- Guides one end of a sprung drive-wheel unit up and down on a warehouse robot.
- Datum: the machined boss face on the chassis. The boss has a 12 mm seat, 6 mm deep, with a 6.6 mm hole through its floor.
- A 6 mm plate lies 137 mm above the datum, with a 6.6 mm hole on the same axis. The rod must hold it at that height.
- A linear ball bush, 12 mm bore and 70 mm long, runs with its middle 47 mm above the datum, plus or minus 8 mm.
- Worst side load at the bush: 100 N together with a moment of 9 N m.
- Dry indoor floor dust; small strokes all day.
- 6,000 a year.

The balls run directly on the rod, so it has to be hard and ground. Precision shafting is sold that way in 12 mm, and only the ends need work.

The length is 143 mm: 6 mm in the chassis seat and 137 mm up to the plate. The seat locates the foot, and the square top end carries the plate.

Each end has an M6 thread, 16 mm deep, for a screw through the neighbour's 6.6 mm hole. Nothing then stands out along the rod, and the bush slips on from above. A 0.8 mm chamfer leads the rod into its seat and into the bush.

Bending is modest. The 9 N m plus 100 N at mid-span (3.4 N m) over a section modulus of 170 mm³ gives about 73 MPa.

The model, in CadQuery:

```python
"""Guide rod, upright along z. Its foot is z = 0, so the datum, the chassis's boss face, lies at z = 6.

SHELL_LOW (the boss face) and ROD_TOP (the plate's underside) are heights above the floor.
"""

import math
import cadquery as cq

SHELL_LOW = 45
FOOT_SINK = 6


def tan(angle):
    return math.tan(math.radians(angle))


ROD_D = 12
ROD_TOP = 182
END_THREAD = 16
PITCH = {3: 0.5, 4: 0.7, 5: 0.8, 6: 1, 8: 1.25, 10: 1.5, 12: 1.75}


def drill_depth(d, depth):
    return depth + 2.5 * PITCH[d]


def tapped(d, depth):
    """A blind tapped hole from z = 0 down, with the rest of its core hole."""
    core, low = (d - PITCH[d]) / 2, drill_depth(d, depth)
    return (
        cq.Workplane("XZ")
        .polyline([(0, 0), (d / 2, 0), (d / 2, -depth), (core, -depth), (core, -low), (0, -low - core * tan(31))])
        .close()
        .revolve(360, (0, 0, 0), (0, 1, 0))
    )


POST_L = ROD_TOP - SHELL_LOW
ROD_L = POST_L + FOOT_SINK

end_hole = tapped(6, END_THREAD)

rod = (
    cq.Workplane("XY")
    .circle(ROD_D / 2)
    .extrude(ROD_L)
    .faces("|Z")
    .edges()
    .chamfer(0.8)
    .cut(end_hole.translate((0, 0, ROD_L)))
    .cut(end_hole.mirror("XY"))
)

result = rod
```
